- Roof hatch of a toy truck that becomes a robot. Half a turn about a cross axis swaps closed roof for standing head.
- Datum: middle of that axis; x across, y rearward, z up, truck form.
- Roof opening: x ±12.0 at the front edge (y -13.2), open at the rear (y 13). Roof surface z 3.7, underside about z 2.1.
- Bearings: 4.2 mm bores, x 14.7 to 16.6 on both sides.
- Fixed catch faces at x ±14.1, beyond y ±9.8, each with a groove 0.3 mm deep at z 0.
- The head hangs below and must turn on the panel. Its two halves close round a 5.7 mm throat, z -3.7 to -6.8, then a chamber about 7.8 mm across down to z -8.7.
- A fingertip opens it; it must not flap.
- 136 N may press on the raised head.
- 200,000 a year.

Either face must end level with the roof, so the panel is a 7.4 mm slab centred on its axis. It is moulded in ABS and cored from both ends, leaving 1.5 mm skins and a web in the middle. The mould parts through trunnions and neck, which frees both without a slide.

**Catch.** Two side arms, 9 mm long and 1.2 mm thick at their edges, carry a ridge that after draft stands at about x 14.45 where it meets the catch. It springs 0.35 mm past the catch face and rests in the groove with about 0.05 mm of preload. The arms also meet the roof's underside, which stops the panel at both ends of the half turn.

**Neck.** A 5.5 mm post ends in two ears, 8 mm across. A 2 mm slit lets them spring against the chamber, so the head holds where it is turned.

**Trunnions.** Each is 4 mm and takes 68 N. At 3.85 mm from the panel's flank that is 262 / 6.28 = 42 MPa, before counting the block beside the root. ABS yields there, so this is tested first.

The model, in CadQuery:

```python
"""Head panel."""

import math
import cadquery as cq

WALL, RIB = 1.5, 1.2
FINE = 0.6  # draft on ribs, bores and cab panels
LEAD = 0.3
PLAY = 0.1
SLIT = 1.1  # beside a moulded spring
POST_D, POST_FLANGE_D = 5.5, 8  # the neck's post; across its ears
NECK_SLIT = 2
TRUNNION_D = 4
TRUNNION_X = (14.7, 16.6)
PANEL_X, PANEL_HALF, PANEL_H = 11.8, 12.7, 3.7
PANEL_ARM, PANEL_ARM_Y = [(12.4, -2.1), (13.6, -2.1), (13.95, -1), (14.55, 0), (13.95, 1), (13.6, 2.1), (12.4, 2.1)], (-2, -11)  # stop and click
HEAD_FLOOR_Z, HEAD_COLLAR_Z = 6.8, 8.7


def inset(outline, by):
    """The counterclockwise outline moved inward all round."""
    points = [cq.Vector(*p) for p in outline]
    moved = []
    for k, p in enumerate(points):
        before = (p - points[k - 1]).normalized()
        after = (points[(k + 1) % len(points)] - p).normalized()
        mitre = cq.Vector(-before.y - after.y, before.x + after.x) * (by / (1 + before.dot(after)))
        moved.append(((p + mitre).x, (p + mitre).y))
    return moved


def lean(depth, draft=FINE):
    return abs(depth) * math.tan(math.radians(draft))


def panel_section(by):
    return (
        cq.Sketch()
        .rect(2 * (PANEL_X - by), 2 * (PANEL_H - by))
        .vertices()
        .fillet(0.3 - by)
    )


def flanged_post(root, floor):
    """An upright journal; its flange stands just off the floor that keeps it in."""
    foot = floor + math.copysign(1.5 * PLAY, floor - root)
    top = foot + math.copysign(WALL, floor - root)
    return (
        cq.Workplane("XZ")
        .polyline([(0, root), (POST_D / 2, root), (POST_D / 2, foot), (POST_FLANGE_D / 2, foot), (POST_FLANGE_D / 2, top), (0, top)])
        .close()
        .revolve(360, (0, 0), (0, 1))
    )


def make_head_panel():
    """The roof hatch; half a turn brings up the head, which stands on its underside."""
    edge = panel_section(lean(PANEL_HALF))
    panel = (
        cq.Workplane("XZ")
        .placeSketch(
            edge.moved(cq.Location(cq.Vector(0, 0, -PANEL_HALF))),
            panel_section(0),
            edge.moved(cq.Location(cq.Vector(0, 0, PANEL_HALF))),
        )
        .loft(ruled=True)
    )

    side, root = PANEL_ARM[0][0] - SLIT, PANEL_ARM_Y[0]
    inner_h = 2 * (PANEL_H - WALL)
    pocket_x = (RIB / 2 + side - RIB) / 2
    pockets = (
        cq.Workplane("ZX", origin=(0, -PANEL_HALF, 0))
        .pushPoints([(0, pocket_x), (0, -pocket_x)])
        .rect(inner_h, side - 1.5 * RIB)
        .extrude(PANEL_HALF - WALL / 2, taper=FINE)
    )
    panel = panel.cut(pockets).cut(pockets.mirror("XZ"))

    trunnion = (
        cq.Workplane("YZ", origin=(side - 0.5, 0, 0))
        .circle(TRUNNION_D / 2)
        .extrude(TRUNNION_X[1] - side + 0.5)
        .faces(">X")
        .chamfer(LEAD)
    )
    panel = panel.union(trunnion).union(trunnion.mirror("YZ"))

    # two arms meet the roof at both ends of the half turn, and click into a groove there
    gap_x = (side + PANEL_X + 1) / 2
    gaps = (
        cq.Workplane("ZX", origin=(0, -PANEL_HALF, 0))
        .pushPoints([(0, gap_x), (0, -gap_x)])
        .rect(inner_h, PANEL_X + 1 - side)
        .extrude(PANEL_HALF + root, taper=FINE)
    )
    panel = panel.cut(gaps)

    arm_root = (
        cq.Workplane("XZ")
        .polyline([(side - 0.5, PANEL_ARM[0][1]), *PANEL_ARM[1:-1], (side - 0.5, PANEL_ARM[-1][1])])
        .close()
        .extrude(-root)
    )
    panel = panel.union(arm_root).union(arm_root.mirror("YZ"))

    length = PANEL_ARM_Y[0] - PANEL_ARM_Y[1]
    tip = inset(PANEL_ARM, lean(length))
    arm = (
        cq.Workplane("XZ", origin=(0, root, 0))
        .placeSketch(
            cq.Sketch().polygon([*PANEL_ARM, PANEL_ARM[0]]),
            cq.Sketch().polygon([*tip, tip[0]]).moved(cq.Location(cq.Vector(0, 0, length))),
        )
        .loft(ruled=True)
    )
    panel = panel.union(arm).union(arm.mirror("YZ"))

    # the neck is split, and the two ears of its flange spring against the collar in the head
    panel = panel.union(flanged_post(1 - PANEL_H, -HEAD_FLOOR_Z))
    flat_y = (POST_D / 2 + 5) / 2
    flats = (
        cq.Workplane("XY", origin=(0, 0, -HEAD_COLLAR_Z))
        .pushPoints([(0, flat_y), (0, -flat_y)])
        .rect(10, 5 - POST_D / 2)
        .extrude(HEAD_COLLAR_Z - HEAD_FLOOR_Z)
    )
    slit_h = HEAD_COLLAR_Z + 1 - PANEL_H - PLAY
    slit = (
        cq.Workplane("XY")
        .box(NECK_SLIT, 10, slit_h)
        .edges("|Y")
        .fillet(0.8)
        .translate((0, 0, -PANEL_H - PLAY - slit_h / 2))
    )
    return panel.cut(flats).cut(slit)


result = make_head_panel()
```
